We need the lower half of the clamp that holds a spraying drone's arm to its centre frame. Measure from the arm's axis. The arm is a carbon tube, 30 mm outside with a 1 mm wall. The frame's lower plate lies 19 mm below the axis, with 3.4 mm holes 12.5 mm to each side for M3 screws from below. Two more 3.4 mm holes, 18.5 mm to each side, let a key through. In line with these, the upper half has M3 threads; its parting faces will copy yours. At full thrust the tube presses down on the inner clamp with 650 N. Fitters overtighten, and the tube's wall must survive that. Another arm's clamp crosses close by, so stay within 52 mm across and 12 mm along the tube. Pesticide mist gets everywhere. 2,400 a year.

The tube is easier to break than the bolts, so the clamp has to limit its own squeeze. The parting face stops 0.25 mm short of the tube's middle, which leaves a 0.5 mm gap between the halves. Outside the bolts, a heel with a flat 1.5 mm wide on each side narrows that gap to 0.16 mm. At 0.7 N m a bolt pulls about 0.7 / (0.2 x 0.003) = 1,170 N and grips the tube. Tighten further and the heels meet and take the rest.

The bolts' heads sit in 6 mm counterbores, 9 mm below the axis, so the block lies flat on the plate and a key still reaches them through it. M3 threads at 12.5 mm take the plate's screws.

The block is 45 mm wide and 8 mm along the tube, with 4 mm of metal under it. When the heels meet, at 1,500 N a bolt, the squeeze on the carbon is 2 x 1,500 / (8 x 30) = 12.5 MPa, and the 650 N adds 2.7 MPa. Round the tube, the squeeze puts 1,500 / (8 x 1) = 188 MPa into the wall; woven carbon bears over 400 MPa. It is milled from 6061-T6, as one profile with straight holes, and anodised against the spray.

CAD program (CadQuery, mm):

```python
"""Root clamp, drawn upside down about the arm's axis: the tube lies along z, the lower plate at +y.
The lower half takes the heads of both bolts. At 0.7 N m each grips the tube with 1200 N; at 1500 N the heels meet, and take the rest."""

import cadquery as cq

BOTH = (1, -1)
M3 = 3
M3_CLEAR = 3.4
CLAMP_H = 19
CLAMP_W = 45
CLAMP_T = 8
CLAMP_GAP = 0.5
HEEL_W, HEEL_RAMP, HEEL_GAP = 2, 1, 0.16  # outside the bolts the halves stop on each other
CLAMP_BOLT_Y, CLAMP_SEAT, CLAMP_SEAT_D, CLAMP_SCREW_Y = 18.5, 9, 6, 12.5
TUBE_D = 30


def mirrored(half):
    """An outline from its +x half."""
    return [*half, *((-x, y) for x, y in reversed(half))]


side = CLAMP_W / 2
outline = mirrored([(side - HEEL_W - HEEL_RAMP, CLAMP_GAP / 2), (side - HEEL_W, HEEL_GAP / 2), (side, HEEL_GAP / 2), (side, CLAMP_H)])
tube = cq.Workplane("XY").circle(TUBE_D / 2).extrude(CLAMP_T, both=True)

clamp = (
    cq.Workplane("XY")
    .polyline(outline)
    .close()
    .extrude(CLAMP_T / 2, both=True)
    .edges("|Z and (<X or >X)")
    .fillet(0.5)
    .cut(tube)
    .faces(">Y")
    .workplane(origin=(0, CLAMP_H, 0))
    .pushPoints([(side * CLAMP_BOLT_Y, 0) for side in BOTH])
    .cboreHole(M3_CLEAR, CLAMP_SEAT_D, CLAMP_H - CLAMP_SEAT)
    .faces(">Y")
    .workplane(origin=(0, CLAMP_H, 0))
    .pushPoints([(side * CLAMP_SCREW_Y, 0) for side in BOTH])
    .hole(M3)
)

result = clamp
```
